The power bay in a drone's tail is a cast channel, open at both ends. Close one end against spray and hose water, and hold the cables that leave there.

Measure depth from the channel's web and height from its middle:
- The flanges' inner faces stand 32.4 mm above and below the middle at the web, and 34.0 at the open edge, 91.5 deep. The flanges end there, about 5 thick.
- A cover closes the open side. Its end wall slants: measured inward from the piece's outer face, it stands 1 mm beyond the flanges' ends at 0.5 mm, 3 mm at 1 mm and 13 mm at 6 mm.
- Two power leads, 6.5 mm, at depth 40.5 and heights +14 and +3.
- One signal cable, 3.9 mm, at depth 45.5 and height -8.

The cables are laid first, with their terminals on. They tug lightly when an arm folds. Expect pesticide mist, and 40,000 pieces a year.

The piece has to seal on a rough, drafted casting and round three cables, so it should be soft and slightly too large. I cut it from 6 mm EPDM sheet on a steel-rule die, since its shape is flat and the same right through.

The outline follows the flanges' draft: 32.6 mm from the middle at the web and 34.2 at the open edge, which is 0.2 mm of squeeze on each side. Beyond the flanges it widens to 39 and runs on for 3 mm, so that it covers their ends and meets the cover's slanting wall with the outermost 1 mm of its thickness.

The holes are 0.3 mm smaller than their cables, 6.2 and 3.6 mm, and so both seal and grip. Terminals won't pass through them. A knife cut from the outer edge to each hole lets the laid cables in sideways, and the squeeze in the channel presses the cuts together.

Squeeze alone doesn't surely seal. The piece only touches the web and the flanges' ends, with no squeeze, and the three cables spread their holes by 0.9 mm in all against 0.4 mm of squeeze, so the cuts can gape beside them. So the fitter glues the piece to the web, the flanges and their ends with a 2 mm bead of flexible sealant that bonds to EPDM, and fills the cuts with the same, before the cover goes on. The arm stays still until the sealant has set, since it tugs at the cables. The cover's side isn't sure either: a piece that sits 1 mm too far in no longer touches the slanting wall. So once the cover is on, a bead of the same sealant closes the seam between that wall and the piece's outer face, from flange to flange. Whoever takes the cover off cuts this bead, and lays a new one afterwards.

The model, in FreeCAD, without the sealant, which is laid at assembly:

```python
"""Bulkhead. Closes one end of the rear channel against web, flanges and tail cover, and grips the arm's leads.
A knife cut from its outer edge to each hole lets them in; the cuts aren't modelled, nor is the sealant that fills them and glues the piece in.
The web is at x = 16.5, and depth runs from there toward -x; y is the height from the channel's middle"""

import FreeCAD as App
import Part
from FreeCAD import Vector

FORK_OUT, FORK_IN = 39, 33  # half heights over and between the flanges
WEB_FRONT = 16.5
FLANGE_EDGE = -75
LEAD_D = 6.5
SIGNAL_D = 3.9
SQUEEZE = 0.3  # by which a sealing hole is smaller than its lead

BULKHEAD_T = 6
BULKHEAD_HALF = [(WEB_FRONT, FORK_IN - 0.4), (FLANGE_EDGE, FORK_IN + 1.2), (FLANGE_EDGE, FORK_OUT), (FLANGE_EDGE - 3, FORK_OUT)]
BULKHEAD_OUTLINE = BULKHEAD_HALF + [(x, -y) for x, y in reversed(BULKHEAD_HALF)]
BULKHEAD_WAYS = {"plus": (LEAD_D - SQUEEZE, -24, 14), "minus": (LEAD_D - SQUEEZE, -24, 3), "signal": (SIGNAL_D - SQUEEZE, -29, -8)}

points = [Vector(x, y, 0) for x, y in BULKHEAD_OUTLINE]
bulkhead = Part.Face(Part.makePolygon(points + points[:1])).extrude(Vector(0, 0, BULKHEAD_T))

# upright edges at the web
web_corners = [
    e for e in bulkhead.Edges
    if abs(e.CenterOfMass.x - WEB_FRONT) < 0.01 and abs(e.CenterOfMass.z - BULKHEAD_T / 2) < 0.01
]
bulkhead = bulkhead.makeFillet(1, web_corners)

for d, x, y in BULKHEAD_WAYS.values():
    bulkhead = bulkhead.cut(Part.makeCylinder(d / 2, BULKHEAD_T + 2, Vector(x, y, -1)))

result = bulkhead
Part.show(result)
```
